We need a part that hangs under a robot's chassis plate and holds one end of the pivot for its two sprung wheel arms. There is one at the front and one at the rear, 600 a year in all.

Take its top face as datum, against the underside of the 6 mm plate. An 8 mm steel pin runs horizontally along the direction of travel, 44 mm below the datum and on the part's centre. It stays still; the arms turn on it in their own bushes, just beyond the part's inner face. Two M5 × 16 screws come down through the plate, 16 mm apart across the travel. Two 4 × 14 dowels, 35 mm apart on the same line, rise 4 mm into the plate.

When the robot spins on a grippy floor the pin is pushed sideways with up to 180 N. The plate is 97 mm above the floor, and 30 mm must stay clear. Indoor use.

The 180 N acts 44 mm below the plate: 7.9 N m trying to rock the block sideways. A foot 45 mm wide turns that into roughly 7,900 / 45 = 180 N in each screw, which is little for M5. So a plain block will do, sawn from 6061-T6 bar at 45 × 20 × 60 and then drilled. No bent bracket would hold the pin as squarely for so little work.

The pin hole is reamed 8 mm through the full 20 mm and gets 0.5 mm lead-ins. It needs no bush, since the pin doesn't turn here. The block ends 16 mm below the pin, 37 mm above the floor.

From the top, the M5 threads are 12 deep in 17 mm holes; the screws reach 10 mm in. The dowel holes are reamed 10 deep, which leaves the 4 mm that enter the plate. The dowels keep the front and rear pins in line, so the screws only have to clamp.

CAD program (CadQuery, mm):

```python
"""Pivot block. Hangs under the chassis, one ahead of the arms and one behind; origin on the pivot."""

import cadquery as cq

CHASSIS_Z = 97
PIVOT_Z = 53
PIVOT_D = 8
BLOCK = (45, 20, 60)
BLOCK_HOLES = 16
BLOCK_DOWELS = 35
DOWEL_D = 4
DOWEL_L = 14
BLOCK_TAP = (12, 17)  # thread, drill
BLOCK_REAM, LEAD_IN = DOWEL_L - 4, 0.5

top = CHASSIS_Z - PIVOT_Z
block = (
    cq.Workplane("XY", origin=(0, 0, top - BLOCK[2]))
    .box(*BLOCK, centered=(True, True, False))
    .faces("<Y").workplane(origin=(0, 0, 0))
    .hole(PIVOT_D)  # reamed
    .edges("%CIRCLE").chamfer(LEAD_IN)
    .faces(">Z").workplane(origin=(0, 0, top))
    .rarray(BLOCK_HOLES, 1, 2, 1)
    .cboreHole(4.2, 5, BLOCK_TAP[0], depth=BLOCK_TAP[1])
    .faces(">Z").workplane(origin=(0, 0, top))
    .rarray(BLOCK_DOWELS, 1, 2, 1)
    .hole(DOWEL_D, BLOCK_REAM)  # reamed
)

result = block
```
